- Drives the base joint of a large robot from an upright servo motor, whose shaft points down.
- Motor shaft: hollow, 22 mm bore, 38 mm deep, with a 6 mm keyway and an M8 thread at its bottom. Its end is flush with the motor's flange, inside a 40 mm hole in the 10 mm pilot.
- Mating wheel: 115 teeth, module 2.5, 28 mm wide, on a parallel axis 170 mm away. Its teeth lie from 37 to 65 mm below the motor's flange.
- Torque: 28 N m lasting, 70 N m peak, in both directions, with frequent reversals.
- Runs in oil. It must not work loose or drop, since nothing supports it from below.
- 1,500 a year.

The centre distance fixes the teeth: 2 × 170 / 2.5 − 115 = 21. At 70 N m they carry 70 / 0.02625 = 2,670 N, and reversing round the clock calls for hard flanks. I turn the pinion from 16MnCr5, hob it, case harden it and grind the seats.

Gravity and vibration both pull it out of the motor, and bending under load can make a tight fit creep, so I don't leave it to an interference fit alone. An M8 × 100 screw runs up through its middle and draws its collar against the shaft's end. The head sits in a counterbore, 20 mm deep in the teeth's end face. The shank is 36 mm long and 0.03 mm larger than the bore. That squeezes it with about 86 MPa, which at a friction of 0.12 holds some 22 kN, or 240 N m. So the fit carries the torque, and a 6 × 6 × 25 key backs it up.

The screw reaches its thread only over the last 15 mm, so it can't pull the shank in, and a press would load the motor's bearings. The pinion is therefore cooled in liquid nitrogen, which takes about 0.04 mm off the shank, and slipped home. Once it is warm, the screw is tightened with thread-locking compound.

The collar is 38 mm across, so it clears the 40 mm hole. The teeth hang about 51 mm below the shank's root and try to bend it, so the corner there has a groove with a 1 mm radius. Cut into the shank alone, that groove would start 0.27 mm above the collar and leave the corner itself sharp. So it is sunk 0.4 mm into the collar's face, out to 25 mm across: its round floor takes the corner away, and the rest of the face still bears on the shaft. At 0.3 mm it would pass the corner by only 0.02 mm, too little to be sure of once the seats are ground. The face is 32 mm wide, 2 mm more than the wheel at each side.

The part in build123d (millimetres):

```python
"""Waist pinion."""

import math
from collections import namedtuple
from build123d import *

Bolts = namedtuple("Bolts", "points m length grip")  # screws through a joint face; the heads bear grip above it
Seat = namedtuple("Seat", "at d depth inner above fit", defaults=(0, 0, 10, False))  # round face or bore; inner is open before
Flat = namedtuple("Flat", "at w h r above", defaults=(25, 10))  # milled rectangle
Journal = namedtuple("Journal", "at d length shoulder root")  # a stub, milled round, with a radius at its shoulder
Drilled = namedtuple("Drilled", "at points d depth kind pitch above point", defaults=("drill", 0, 0, 140))  # drill, flat, ream or tap
Teeth = namedtuple("Teeth", "module count z0 z1 thin shift", defaults=(0,))  # thin is what each tooth gives to its mesh's backlash; shift is in modules
Key = namedtuple("Key", "w h length shaft z")  # DIN 6885 A, its middle at z on a shaft of that diameter
Motor = namedtuple("Motor", "side length flange pilot shaft socket_z key bolts")


def polar(r, angle, centre=(0, 0)):
    return centre[0] + r * math.cos(math.radians(angle)), centre[1] + r * math.sin(math.radians(angle))


def ring(circle, count, start=0):
    return tuple(polar(circle / 2, start + 360 * k / count) for k in range(count))


def oblong(x0, x1, y0, y1, r):
    """The four corner circles of a rounded rectangle."""
    return (x0 + r, y0 + r, r), (x1 - r, y0 + r, r), (x1 - r, y1 - r, r), (x0 + r, y1 - r, r)


def facing(way, x=0, y=0, z=0):
    """A place on a face that looks along one of the axes."""
    normal = [(1 if way[0] == "+" else -1) * (way[1] == name) for name in "XYZ"]
    return Plane((x, y, z), x_dir=(0, 1, 0) if way[1] == "X" else (1, 0, 0), z_dir=normal).location


def up(z):
    return Pos(0, 0, z)


HERE = Location()
CENTRE = ((0, 0),)
SIDES = (-1, 1)
LEAD_IN = 0.8
CAP_HEAD = {3: (5.5, 2.5), 4: (7, 3), 5: (8.5, 4), 6: (10, 5), 8: (13, 6), 10: (16, 8), 12: (18, 10), 16: (24, 14)}  # ISO 4762
CLEARANCE = {3: 3.4, 4: 4.5, 5: 5.5, 6: 6.6, 8: 9, 10: 11, 12: 13.5, 16: 17.5, 20: 22, 24: 26}
LARGE = Motor(180, 385, 20, 114, 40, 340, Key(6, 6, 25, 22, 18), Bolts(ring(200, 4, 45), 12, 35, 20))
SHANK_END = 36
SHANK_FIT = 0.03
WAIST_PINION = Teeth(2.5, 21, -67, -35, 0.15)
DRAW_BOLT, SHANK_FACE = Bolts(CENTRE, 8, 100, 83), facing("-Z", 0, 0, SHANK_END)  # holds the hanging waist pinion in its motor
SHANK_COVE = (LARGE.key.shaft - 0.6, 0.6, 1)  # root diameter, z and radius: it sinks 0.4 into the collar's face
CUT = Mode.SUBTRACT


def polygon(points):
    return Face(Wire.make_polygon([(x, y, 0) for x, y in points]))


def belt(circles, inset=0):
    """The outline of a belt laid anticlockwise round circles (x, y, r); a negative r is a hollow corner."""
    circles = [(Vector(x, y), r - inset) for x, y, r in circles]
    spans = []
    for (a, ra), (b, rb) in zip(circles, circles[1:] + circles[:1]):
        turn = math.degrees(math.atan2((b - a).Y, (b - a).X) - math.acos((ra - rb) / (b - a).length))
        spans.append((a + Vector(polar(ra, turn)), b + Vector(polar(rb, turn)), turn))
    edges = []
    for (centre, r), (_, start, before), (end, onward, after) in zip(circles, spans[-1:] + spans, spans):
        swept = (after - before) % 360 - 360 * (r < 0)
        edges += [Edge.make_three_point_arc(start, centre + Vector(polar(r, before + swept / 2)), end), Edge.make_line(end, onward)]
    return Face(Wire(edges))


def chamfered(profile, size=LEAD_IN):
    """An anticlockwise (r, z) profile with its square outer corners broken."""
    points = []
    for before, corner, after in zip(profile[-1:] + profile, profile, profile[1:] + profile[:1]):
        a, b = Vector(before) - Vector(corner), Vector(after) - Vector(corner)
        if corner[0] and abs(a.dot(b)) < 1e-6 and b.cross(a).Z > 0 and min(a.length, b.length) > 2 * size:
            points += [tuple(Vector(corner) + side.normalized() * size)[:2] for side in (a, b)]
        else:
            points.append(corner)
    return points


def stepped(start, outside, inside=((0, None),), edge=LEAD_IN):
    """A shaft's or ring's profile from z = start, by steps (diameter, z at which it ends); the last bore runs through."""
    def side(steps):
        ends = [start] + [outside[-1][1] if z is None else z for _, z in steps]
        return [(d / 2, z) for (d, _), z0, z1 in zip(steps, ends, ends[1:]) for z in (z0, z1)]
    profile = side(outside) + side(inside)[::-1]
    return chamfered(profile, edge) if edge else profile


def spun(profile, at=HERE):
    return at * Solid.revolve(Plane.XZ * polygon(profile), 360, Axis.Z)


def turn(profile, at=HERE, mode=Mode.ADD):
    """Revolves an (r, z) profile about the place's z."""
    revolve(at * (Plane.XZ * polygon(profile)), Axis(at), mode=mode)


def prism(face, z0, z1, at=HERE, mode=Mode.ADD):
    extrude(at * up(z0) * face, z1 - z0, dir=Axis(at).direction, mode=mode)


def block(w, h, z0, z1, at=HERE, r=0, mode=Mode.ADD):
    prism(belt(oblong(-w / 2, w / 2, -h / 2, h / 2, r)) if r else Face.make_rect(w, h), z0, z1, at, mode)


def hole_profile(hole):
    """Half the section of a hole, with its drill's point."""
    r, core = hole.d / 2, (hole.d - hole.pitch) / 2
    wall = [(0, hole.above + 0.5), (r, hole.above + 0.5), (r, -hole.depth)]
    if hole.kind == "tap":
        wall += [(core, -hole.depth), (core, -hole.depth - 2 * hole.pitch)]
    return wall + [(0, wall[-1][1] - (0 if hole.kind == "flat" else core / math.tan(math.radians(hole.point / 2))))]


def machine(cuts):
    """Cuts faces, seats, journals and holes."""
    faces, holes = [], []
    for cut in cuts:
        if isinstance(cut, Flat):
            outline = belt(oblong(-cut.w / 2, cut.w / 2, -cut.h / 2, cut.h / 2, cut.r))
            faces.append(cut.at * Solid.extrude(outline, (0, 0, cut.above)))
        elif isinstance(cut, Seat):
            r = cut.d / 2
            mouth = [(r, -LEAD_IN), (r + 1.5 * LEAD_IN, LEAD_IN / 2)] if cut.fit else [(r, cut.above)]
            faces.append(spun([(0, -cut.depth), (r, -cut.depth), *mouth, (0, mouth[-1][1])], cut.at))
        elif isinstance(cut, Journal):
            r, top = cut.d / 2, cut.length + LEAD_IN
            waste = spun([(r, 0), (cut.shoulder / 2, 0), (cut.shoulder / 2, top), (r - 2 * LEAD_IN, top), (r, top - 2 * LEAD_IN)])
            faces.append(cut.at * waste.fillet(cut.root, waste.edges().filter_by(GeomType.CIRCLE).group_by(Axis.Z)[0].sort_by(SortBy.RADIUS)[:1]))
        else:
            holes += [spun(hole_profile(cut), cut.at * Pos(*point)) for point in cut.points]
    for tools in filter(None, (faces, holes)):
        add(tools, mode=CUT)


def through(at, bolts, sunk=0):
    """The clearance holes over a joint face, counterbored or spot-faced from sunk above the heads' seat."""
    seat = at * up(bolts.grip)
    head = math.ceil(CAP_HEAD[bolts.m][0] + 1.5)
    recess = [Drilled(seat, bolts.points, head, 0, "flat", above=sunk)] if sunk else []
    return recess + [Drilled(seat, bolts.points, CLEARANCE[bolts.m], bolts.grip + 0.5)]


def tooth_outline(teeth):
    """A 20 degree involute gear with a tooth on +x."""
    pitch_r, pressure = teeth.module * teeth.count / 2, math.radians(20)
    base_r, root_r, tip_r = pitch_r * math.cos(pressure), root_d(teeth) / 2, tip_d(teeth) / 2
    thick = math.pi / 2 + 2 * teeth.shift * math.tan(pressure) - teeth.thin / teeth.module

    def half(r):
        roll = math.acos(min(base_r / r, 1))
        return math.degrees(thick / teeth.count + math.tan(pressure) - pressure - math.tan(roll) + roll)

    foot, edges, step = max(base_r, root_r), [], 360 / teeth.count
    flank = [foot + share * (tip_r - foot) for share in ((0, 0.06, 0.18, 0.35, 0.55, 0.77, 1) if base_r > root_r else (0, 0.5, 1))]
    for k in range(teeth.count):
        rise, fall = ([polar(r, k * step + s * half(r)) for r in (root_r, *flank)] for s in SIDES)
        edges += [Edge.make_three_point_arc(*side[n:n + 3]) for side in (rise, fall) for n in range(1, len(flank), 2)]
        edges += [Edge.make_line(rise[-1], fall[-1]), Edge.make_line(fall[0], polar(root_r, (k + 1) * step - half(root_r)))]
        if base_r > root_r:
            edges += [Edge.make_line(*rise[:2]), Edge.make_line(fall[1], fall[0])]
    return Wire(edges)


def tip_d(teeth):
    return teeth.module * (teeth.count + 2 + 2 * teeth.shift)


def root_d(teeth):
    return tip_d(teeth) - 4.5 * teeth.module


def key_place(key):
    """The floor of a shaft's keyseat, on its +x side."""
    return facing("+X", key.shaft / 2 - 0.6 * key.h, 0, key.z) * Rot(0, 0, 90)


def key_outline(key):
    return belt([(s * (key.length - key.w) / 2, 0, key.w / 2) for s in SIDES])


def keyway_top(key):
    return key.shaft / 2 + 0.4 * key.h + 0.3


def keyseat(key):
    prism(key_outline(key), 0, key.h, key_place(key), CUT)


def keyway(key, z0, z1):
    block(keyway_top(key), key.w, z0, z1, Pos(keyway_top(key) / 2, 0), mode=CUT)


PINION_SHANK = LARGE.key.shaft + SHANK_FIT, SHANK_END
WAIST_PINION_PROFILE = stepped(WAIST_PINION.z0, ((tip_d(WAIST_PINION), WAIST_PINION.z1), (LARGE.shaft - 2, 0), PINION_SHANK), edge=0.4)
WAIST_PINION_CUTS = through(SHANK_FACE, DRAW_BOLT, SHANK_END - WAIST_PINION.z0 - DRAW_BOLT.grip)


def geared(profile, teeth, key=None, cuts=()):
    """A wheel with its keyway or screw holes, or a pinion with its keyseat."""
    rim = root_d(teeth) / 2 - 0.05
    with BuildPart() as gear:
        turn(profile)
        turn(stepped(teeth.z0, ((tip_d(teeth) + 2, teeth.z1),), ((2 * rim, None),), 0), mode=CUT)
        if key and min(r for r, _ in profile):
            keyway(key, teeth.z0 - 10, teeth.z1 + 10)
        elif key:
            keyseat(key)
        machine(cuts)
        prism(Face(tooth_outline(teeth), [Wire.make_circle(0.9 * rim)]), teeth.z0, teeth.z1)
    return gear.part


def cove(root, z, r):
    """A groove with a round floor, which eases a shoulder's corner."""
    revolve(Plane.XZ * (Pos(root / 2 + r, z) * Face(Wire.make_circle(r))), Axis.Z, mode=CUT)


with BuildPart() as pinion:
    add(geared(WAIST_PINION_PROFILE, WAIST_PINION, LARGE.key, WAIST_PINION_CUTS))
    cove(*SHANK_COVE)

result = pinion.part
```
